- Protects the wheels under a toy while it is packed and shipped. Pulled off by hand before play, without tools.
- Datum: the toy's flat underside; depths go down from there.
- Sits on a round collar, 41.2 mm across at its end and 3 mm deep, slightly wider at its root.
- Inside the collar a turret 36 mm across reaches 5 mm deep, and its two wheels 7 mm, within 17 mm of the collar's axis. The cap mustn't touch the wheels.
- It must stay on when the toy is shaken in its box, and come off with a light pull, though collars vary by a tenth or two.
- A child may keep it, so it mustn't fit into the 31.7 mm small-parts cylinder.
- One a toy: 100,000 a year.

A plain ring that grips all round would be either loose or stuck, as the collar varies. I leave 0.3 mm of play a side and let four narrow ribs do the gripping. They are 0.8 mm wide and reach 0.2 mm into the collar's line on each side. Polypropylene is soft enough for the ribs and the 1.1 mm wall to give, it takes repeated fitting, and it is cheap for a piece that is mostly thrown away. It is injection moulded.

The cap is 11.5 mm deep and its floor is 1.4 mm thick, so the wheels have 3.1 mm of air below them when the rim lies against the toy's underside. That rim takes a knock from below, not the wheels. The ribs slope at their mouth to find the collar.

The floor has a 26 mm hole, and its outer edge is rounded. At 44 mm across, the cap can't enter the small-parts cylinder.

CAD program (CadQuery, mm):

```python
"""Turret cap."""

import cadquery as cq

GAP = 0.2  # the walls' taper over their height, the ribs' overlap with the wall and their setback from its rim
LEAD_IN = 0.3
COLLAR_D = 41.2
CAP_D, CAP_H, CAP_HOLE = 44, 11.5, 26
CAP_PLAY, CAP_GRIP = 0.3, 0.2  # a side: the cap's play round the collar, and its ribs' grip on it
CAP_RIBS, CAP_RIB_W, CAP_LEAD_IN = 4, 0.8, 0.6


def make_turret_cap():
    """The guard that is pushed over the collar for packing; it lies on its face."""
    r, seat, grip = CAP_D / 2, COLLAR_D / 2 + CAP_PLAY, COLLAR_D / 2 - CAP_GRIP
    cap = (
        cq.Workplane("XZ")
        .polyline([(CAP_HOLE / 2, 0), (r - GAP, 0), (r, CAP_H), (seat + LEAD_IN, CAP_H), (seat, CAP_H - LEAD_IN), (seat - GAP, 1.4), (CAP_HOLE / 2, 1.4)])
        .close()
        .revolve(360, (0, 0, 0), (0, 1, 0))
    )
    cap = cap.faces("<Z").edges(cq.selectors.RadiusNthSelector(-1)).fillet(2.2)
    cap = cap.faces("+Z").faces("<Z").edges(cq.selectors.RadiusNthSelector(-1)).fillet(0.8)
    rib = (
        cq.Workplane("XZ")
        .polyline([(seat + GAP, 1), (seat + GAP, CAP_H - GAP), (grip + LEAD_IN, CAP_H - GAP), (grip, CAP_H - CAP_LEAD_IN), (grip - 0.1, 1)])
        .close()
        .extrude(CAP_RIB_W / 2, both=True)
    )
    for i in range(CAP_RIBS):
        cap = cap.union(rib.rotate((0, 0, 0), (0, 0, 1), i * 360 / CAP_RIBS))
    return cap


result = make_turret_cap()
```
